A small oil damper has a safety valve inside its piston, so that a fall can't burst it. This part is what the valve's ball closes against.

1. Depths count from the piston's lower face. The hole there is threaded M5 x 0.5 for 3.25 mm, runs on at 4.5 mm diameter to 4 mm depth, and then steps down to 3.2 mm.
2. Behind the step a spring presses a 3 mm steel ball toward the face with 11.7 N.
3. The valve opens when the oil below the piston reaches about 100 bar.
4. The piston comes within 1 mm of the cylinder's floor, so nothing may stand out.
5. It goes in from the face after ball and spring, and never works loose.
6. It lives in hydraulic oil.
7. Make 300 a year.

The opening pressure fixes the hole. A force of 11.7 N at 100 bar, or 10 N/mm², needs 1.17 mm², and a 1.2 mm hole has 1.13 mm². The ball then lifts at about 103 bar.

The seat is a plug 4 mm long, flush with the piston's face. It has 3 mm of M5 x 0.5 thread. Below that a plain neck, 4.3 mm across and 1 mm long, passes the end of the thread and lands on the step. The step sets the ball's place and so the spring's force, whatever the screw is tightened to. Oil pressure from below pushes the plug onto the step as well.

A slot 1 mm wide and 1 mm deep takes a screwdriver, and thread lock holds the plug. It is turned from 316 bar, threaded and slotted while still on the bar, then parted off. The end that the ball closes on is faced last, so that the edge of the hole is clean.

The part in FreeCAD (millimetres):

```python
"""Relief seat. z counts from the end that lands on the step and meets the ball; the slotted end, at z = 4, lies flush with the piston's lower face."""

import FreeCAD as App
import Part
from FreeCAD import Vector

ROD_THREAD_D = 5
ROD_PITCH = 0.5
SAFETY_SEAT_L = 4
SAFETY_THREAD_L = 3
SAFETY_HOLE_D = 1.2
DRIVER_SLOT_W, DRIVER_SLOT_H = 1, 1
FINE_PITCH = 1


def half_section(points):
    """Half the section of a turned piece through points (radius, z)."""
    return Part.Face(Part.makePolygon([Vector(r, 0, z) for r, z in points + points[:1]]))


def relief_seat_outside():
    return screwed_plug(ROD_THREAD_D, 0, SAFETY_SEAT_L, SAFETY_THREAD_L, ROD_PITCH)


def screwed_plug(thread_d, seat, top, thread_l, pitch=FINE_PITCH):
    """The outside of a flush plug from its top down: thread, then a neck that lands on the step below the tap's run-out."""
    r, lead = thread_d / 2, 0.7 * pitch
    return [(r - lead, top), (r, top - lead), (r, top - thread_l + lead), (r - lead, top - thread_l), (r - lead, seat)]


section = half_section([(0, SAFETY_SEAT_L), *relief_seat_outside(), (0, 0)])
seat = section.revolve(Vector(0, 0, 0), Vector(0, 0, 1), 360)
seat = seat.cut(Part.makeCylinder(SAFETY_HOLE_D / 2, SAFETY_SEAT_L + 2, Vector(0, 0, -1)))
slot = Part.makeBox(
    2 * ROD_THREAD_D,
    DRIVER_SLOT_W,
    DRIVER_SLOT_H,
    Vector(-ROD_THREAD_D, -DRIVER_SLOT_W / 2, SAFETY_SEAT_L - DRIVER_SLOT_H),
)
seat = seat.cut(slot)

result = seat.removeSplitter()
Part.show(result)
```
